The cylinder of a hot press pushes on this plate, and the heated platen hangs below it. The load is 8 kN down at the centre, through a 27 mm rod end, and it leaves through four studs. 200 a year; the plate gets warm.

All positions are from the ram's axis, x across and y to the back:
- rod coupling on top, four M8 bolts at (±32, ±32);
- two guide rods standing on top at (±135, 0), each held by an M10 bolt from below; they run in fixed bushes whose spacing varies a little after welding;
- four M12 levelling studs at (±140, ±113), with a nut above and below the plate;
- a terminal block on top, one M4 screw at (-50, 120);
- a front guard hung by two M5 screws at x = ±120. It must pass in front of the platen, which reaches y = -138.

Behind, the frame's column begins at y = 188.

I treat the plate as a beam between the studs. Half the load at 140 mm gives 4,000 x 140 = 560,000 Nmm at the middle. A mild steel plate 15.88 mm thick and 284 mm deep has 11,900 mm³ there, so the mean stress is 47 MPa. It is higher right under the rod, and S235 leaves room for that.

The depth also places the guard. The front edge is at y = -142, so a flat guard screwed to it clears the platen by 4 mm. Its M5 threads go 15 mm into that edge. The width of 350 mm leaves 35 mm outside the stud centres.

The guide rods get 11 mm holes for their M10 bolts. They can then find their bushes first and be tightened afterwards. The studs pass through 13.5 mm holes, because their nuts set the height.

The plate is cut, drilled from few sides, tapped and painted.

The part in FreeCAD (millimetres):

```python
"""Ram plate."""

import FreeCAD as App
import Part
from FreeCAD import Vector

PLATE_5_8 = 15.88
CLEAR = {3: 3.4, 4: 4.5, 5: 5.5, 6: 6.6, 8: 9, 10: 11, 12: 13.5}  # ISO 273 clearance holes
SIDES = (-1, 1)


def grid(xs, ys):
    return [(x, y) for x in xs for y in ys]


def corners(dx, dy, x=0, y=0):
    return grid((x - dx, x + dx), (y - dy, y + dy))


GUIDE_X = 135
RAM_W = 350
RAM_D = 284
STUDS = corners(140, 113)
COUPLING_BOLTS = corners(32, 32)
BLOCK_AT = (-50, 120)
GUARD_SCREW_X = 120


def through_holes(points, diameter):
    return [
        Part.makeCylinder(diameter / 2, PLATE_5_8 + 2, Vector(x, y, -1))
        for x, y in points
    ]


plate = Part.makeBox(RAM_W, RAM_D, PLATE_5_8, Vector(-RAM_W / 2, -RAM_D / 2, 0))
plate = plate.makeFillet(2, [e for e in plate.Edges if e.BoundBox.ZLength > 1])

holes = through_holes(COUPLING_BOLTS, CLEAR[8])
holes += through_holes(STUDS, CLEAR[12])
holes += through_holes([(-GUIDE_X, 0), (GUIDE_X, 0)], CLEAR[10])  # the rods find their bushes before they are bolted tight
holes += through_holes([BLOCK_AT], 4)
holes += [
    Part.makeCylinder(
        5 / 2, 15, Vector(side * GUARD_SCREW_X, -RAM_D / 2, PLATE_5_8 / 2), Vector(0, 1, 0)
    )
    for side in SIDES
]

result = plate.cut(holes)
Part.show(result)
```
